Cameras and bought grippers are fixed to the last piece of a robot arm, which turns with the last joint. Measure z in mm along the joint's axis, from the seam towards the tool.

- Joint side: fits over a 60 diameter spigot, 12 long, from z 0. The spigot has six radial M3 threads at z 7, at 50, 90 and 130 degrees to either side of the tool's dowel. The joint gives up to 36 N m.
- The arm is 72 across here. A 0.8 mm steel band covers the seam up to z 13.
- Tool side: face at z 37 to ISO 9409-1-50-4-M6: 63 across, 31.5 centring recess, four M6 on a 50 circle, one 6 mm dowel on the same circle.
- Tool load 50 N in any direction.
- Thin wires come up the joint's middle and need room to coil about 25 across. They end at an M8x1 panel socket on the side, at z 20, whose flat shoulder is 12 across, and are fitted from the tool side.
- Damp air.
- 10 are needed yearly.

Everything but the holes is round about one axis, so it is turned from 6061-T6 bar. The spigot bore and the tool's recess have to run true to each other.

The joint side has a 60 mm bore, 12 mm deep. Six countersunk M3 screws enter it radially at z 7, and each carries 36 / 0.030 / 6 = 200 N. The outside there is turned to 70 mm, so that the band covers the screws and lies nearly flush with the 72 mm body.

Behind the tool face is a chamber 40 mm across and 15 long for the coiled wires. A 20 mm hole in the bottom of the recess lets fingers or tweezers reach in. The chamber can't be wider: the M6 threads, 11 mm deep on the 50 circle, leave 2 mm of wall beside it. The side socket's M8x1 thread opens straight into the chamber. On the round body the socket's shoulder would stand off 36 - √(36² - 6²) = 0.5 mm at the sides, and let damp air in to the thread. So a spot face 12.5 mm across and 0.6 mm deep round the thread gives it a flat seat. It stops 0.55 mm short of the turned seat for the band. The dowel hole is reamed 7.5 mm deep.

The model, in FreeCAD:

```python
"""Tool flange."""

import FreeCAD as App
import Part
from FreeCAD import Vector

TOOL_LENGTH = 97
SEAMS = {"J1": 126, "J2": 26, "J3": 10, "J4": 165, "J5": 26, "J6": 60}  # where the turned link begins, along each axis
STEEL_BANDS = {"J1": (-11, 27), "J4": (-28, 14), "J6": (-29, 13)}  # from, to, about the seam
TOOL_FACE = 63
TOOL_CIRCLE = 50
TOOL_RECESS = 31.5
TOOL_DOWEL = 6
TOOL_BODY, TOOL_SOCKET_Z = TOOL_LENGTH - SEAMS["J6"], 20
TOOL_SOCKET_SEAT = (12.5, 0.6)  # spot face for the socket's shoulder: across, and how deep in the round body
SPIGOT_LENGTH = 12
LINK_SCREW_Z = 7
LINK_SCREW_ANGLES = (-130, -90, -50, 50, 90, 130)
LINK_SCREW_SINK = 0.4

link, link_screw = 72, 3
neck, spigot = link - 2, link - 12
PITCH = {2: 0.4, 3: 0.5, 4: 0.7, 5: 0.8, 6: 1, 8: 1.25}
CLEARANCE = {2: 2.4, 3: 3.4, 4: 4.5, 5: 5.5, 6: 6.6, 8: 9}


def neighbours(points):
    return zip([points[-1], *points[:-1]], points, [*points[1:], points[0]])


def half_section(*points):
    """The section (radius, z) of a round piece; a third number at a corner chamfers it."""
    corners = []
    for before, point, after in neighbours(points):
        here = Vector(point[0], 0, point[1])
        if point[2:]:
            for other in (before, after):
                corners.append(here + (Vector(other[0], 0, other[1]) - here).normalize() * point[2])
        else:
            corners.append(here)
    return Part.Face(Part.makePolygon([*corners, corners[0]]))


def drilled(place, d, depth):
    """A hole downward from a place. At a thread's size it is tapped through."""
    return [Part.makeCylinder(d / 2, depth, Vector(0, 0, -depth)).transformed(place.toMatrix())]


def tapped(place, d, depth):
    return drilled(place, d, depth) + drilled(place, d - PITCH[d], depth + 3 * PITCH[d])


def reamed(place, d, depth, drill_depth):
    return drilled(place, d, depth) + drilled(place, d - 0.2, drill_depth)


def countersunk(place, d, depth, sink=0):
    """For ISO 10642, whose head lies sink below the face."""
    rim = 1.12 * d + sink
    height = rim - CLEARANCE[d] / 2
    head = Part.makeCone(CLEARANCE[d] / 2, rim, height, Vector(0, 0, -height))
    return drilled(place, CLEARANCE[d], depth) + [head.transformed(place.toMatrix())]


def at_angles(diameter, z, angles):
    places = []
    for angle in angles:
        turn = App.Rotation(Vector(0, 0, 1), angle)
        places.append(App.Placement(turn.multVec(Vector(diameter / 2, 0, z)), turn))
    return places


def circle_of(diameter, z, count, start=0):
    return at_angles(diameter, z, [start + k * 360 / count for k in range(count)])


def radial(diameter, z, angles):
    """Places on a cylinder, with z pointing out of it."""
    outward = App.Placement(Vector(0, 0, 0), App.Rotation(Vector(0, 1, 0), 90))
    return [place * outward for place in at_angles(diameter, z, angles)]


band = STEEL_BANDS["J6"][1] + 0.2
section = half_section(
    (spigot / 2, 0, 0.5), (neck / 2, 0, 0.3), (neck / 2, band), (link / 2, band),
    (link / 2, TOOL_BODY - 3, 1.5), (TOOL_FACE / 2, TOOL_BODY - 3), (TOOL_FACE / 2, TOOL_BODY, 0.5),
    (TOOL_RECESS / 2, TOOL_BODY, 0.5), (TOOL_RECESS / 2, TOOL_BODY - 6), (10, TOOL_BODY - 6), (10, TOOL_BODY - 10),
    (20, TOOL_BODY - 10), (20, SPIGOT_LENGTH), (spigot / 2, SPIGOT_LENGTH))
flange = section.revolve(Vector(0, 0, 0), Vector(0, 0, 1), 360)

holes = []
for place in circle_of(TOOL_CIRCLE, TOOL_BODY, 4, 45):
    holes += tapped(place, 6, 11)
holes += reamed(App.Placement(Vector(TOOL_CIRCLE / 2, 0, TOOL_BODY), App.Rotation()), TOOL_DOWEL, 7.5, 8.5)
for place in radial(neck + 0.6, LINK_SCREW_Z, LINK_SCREW_ANGLES):
    holes += countersunk(place, link_screw, 7, LINK_SCREW_SINK + 0.3)
for place in radial(link + 1, TOOL_SOCKET_Z, [-90]):
    holes += drilled(place, 8, 19)
    holes += drilled(place, TOOL_SOCKET_SEAT[0], 0.5 + TOOL_SOCKET_SEAT[1])  # from 0.5 outside the body

for hole in holes:
    flange = flange.cut(hole)

result = flange.removeSplitter()
Part.show(result)
```
